A battery stands in a hull whose air reaches 58 °C on a hot day, and its top needs insulation in two halves; this is one half, and a single shape should serve for both. From the centre of the battery's top, which is 500 mm across and 380 mm deep, a clamp bar covers 30 mm to either side. The power terminals are 20 mm round, at x = ±190, y = 144, and their leads leave toward +y. Data plugs stand at x = ±225, y = -120; the one at +225 is 8 mm round and the other 10 mm. Insulation 12 mm thick already covers the four sides and ends level with the top. Cables cross 14.5 mm above the battery. The yearly need is 300.

The piece must insulate, fit under the cables and work on the left and right. Closed-cell EPDM sponge, 12 mm thick, leaves 2.5 mm below the cables and takes up no water. It is cut flat from sheet and glued on. At about 0.04 W/m K, each half passes roughly 0.3 W for every degree.

The terminals and plugs are mirrored about the clamp bar, and a flat sheet has no right or wrong face, so the same piece turned over fits the other half.

It starts 34 mm from the centre, 4 mm clear of the bar, and runs 12 mm past the battery on its three outer sides to cover the edges of the side insulation. A notch 32 mm wide and 84 mm deep, open toward +y, leaves 6 mm on both sides of the terminal and lets the lead out. A 24 mm hole leaves room to grip the data plug.

The model, in CadQuery:

```python
"""Jacket top. Half the top, with a notch for a terminal and a hole for a data plug; the other half is the same piece turned over."""

import cadquery as cq

SKIN = 2.5  # thickness of the hull's floor plate, under the battery
FLOOR_Z = 180
LEAD_WAY = (190, 445)
BATTERY = (500, 380, 240)
PAD_T = 12
BATTERY_Z = FLOOR_Z + SKIN + PAD_T
JACKET_T = 12
JACKET_GAP = 34
TERMINAL_NOTCH = (32, 84)
DATA_HOLE = 24
UP = (0, 0, 1)
AFT = (0, 1, 0)
BATTERY_SOCKETS = {"plus": ((-LEAD_WAY[0], 170, LEAD_WAY[1] - BATTERY_Z), AFT, 15), "minus": ((LEAD_WAY[0], 170, LEAD_WAY[1] - BATTERY_Z), AFT, 15),
                   "data in": ((-225, -120, BATTERY[2] + 6), UP, 10), "data out": ((225, -120, BATTERY[2] + 6), UP, 8)}


x, y, (wide, deep) = BATTERY[0] / 2 + JACKET_T, BATTERY[1] / 2 + JACKET_T, TERMINAL_NOTCH
notch = (
    cq.Workplane("XY", origin=(LEAD_WAY[0], y - deep / 2, 0))
    .box(wide, deep, JACKET_T, centered=(True, True, False))
    .edges("|Z and <Y")
    .fillet(JACKET_T)
)
data_hole = (
    cq.Workplane("XY")
    .pushPoints([BATTERY_SOCKETS["data out"][0][:2]])
    .circle(DATA_HOLE / 2)
    .extrude(JACKET_T)
)
panel = (
    cq.Workplane("XY", origin=(JACKET_GAP, -y, 0))
    .box(x - JACKET_GAP, 2 * y, JACKET_T, centered=False)
    .cut(notch)
    .cut(data_hole)
)

result = panel
```
